- One of six blades on a rotor that rolls through soil and blocks microwaves at the end of a hood.
- Datum: the rotor's axis, at mid length.
- The blades stand radially on a stainless tube 76.1 across and 1,224 long. The tips must run at 95 radius, where a wire brush touches them.
- A 3 thick disc, 190 across, stands at mid length. It has a slot for each blade, 3.4 wide and 28.5 deep from its rim.
- The hood's end plates stand 620 to each side.
- Worst load: the rotor jams and the machine pushes 7.3 kN through one blade, spread along its length over the outer 50 mm.
- Hot, wet, stony soil.
- 48 a year.

A jammed rotor sets the thickness. The push acts about 32 mm out from the blade's root, so in 3 mm sheet the stress is 7,300 × 32 / 1,836 = 127 MPa, below 304's yield of about 205. In 2 mm it would be 286 MPa, and the blade would fold. A single large stone can still dent an edge.

The blade is a laser-cut strip 1,224 x 57, as long as the tube and deep enough to bring its tip to 95 radius. It ends 8 short of each end plate.

At mid length a notch 3.4 wide and 28.7 deep is cut from the root. It slides over the uncut half of the disc while the disc's slot takes the outer half, so the two locate each other for welding.

The tip is ground to a 30° bevel to enter the soil easily. A flat of 1 mm is left, because a knife edge would soon be blunted by stones and would cut the brush's wires.

CAD program (build123d, mm):

```python
"""Rotor blade. Along X from one end, its root on y = 0, its tip bevelled.

The rotor's axis lies along y = -38.05, z = 1.5, and its mid length at x = 612.
"""

import math
from build123d import *

HOOD_Y = 620
HOOD_T = 3
ROTOR_R = 95
ROTOR_TUBE = (76.1, 3)
ROTOR_GAP = 3
ROTOR_HALF, BLADE_BEVEL, BLADE_LAND = HOOD_Y - ROTOR_GAP - 5, 30, 1


def tan(degrees):
    return math.tan(math.radians(degrees))


BLADE, BLADE_SLOT = (2 * ROTOR_HALF, ROTOR_R - ROTOR_TUBE[0] / 2), HOOD_T + 0.4

run = (HOOD_T - BLADE_LAND) / tan(BLADE_BEVEL)
with BuildPart() as part:
    with BuildSketch(Plane.YZ):
        Polygon((0, 0), (BLADE[1], 0), (BLADE[1], BLADE_LAND), (BLADE[1] - run, HOOD_T), (0, HOOD_T), align=None)
    extrude(amount=BLADE[0])
    with Locations((ROTOR_HALF, 0, 0)):
        Box(BLADE_SLOT, BLADE[1] + 0.4, 2 * HOOD_T, mode=Mode.SUBTRACT)

result = part.part
```
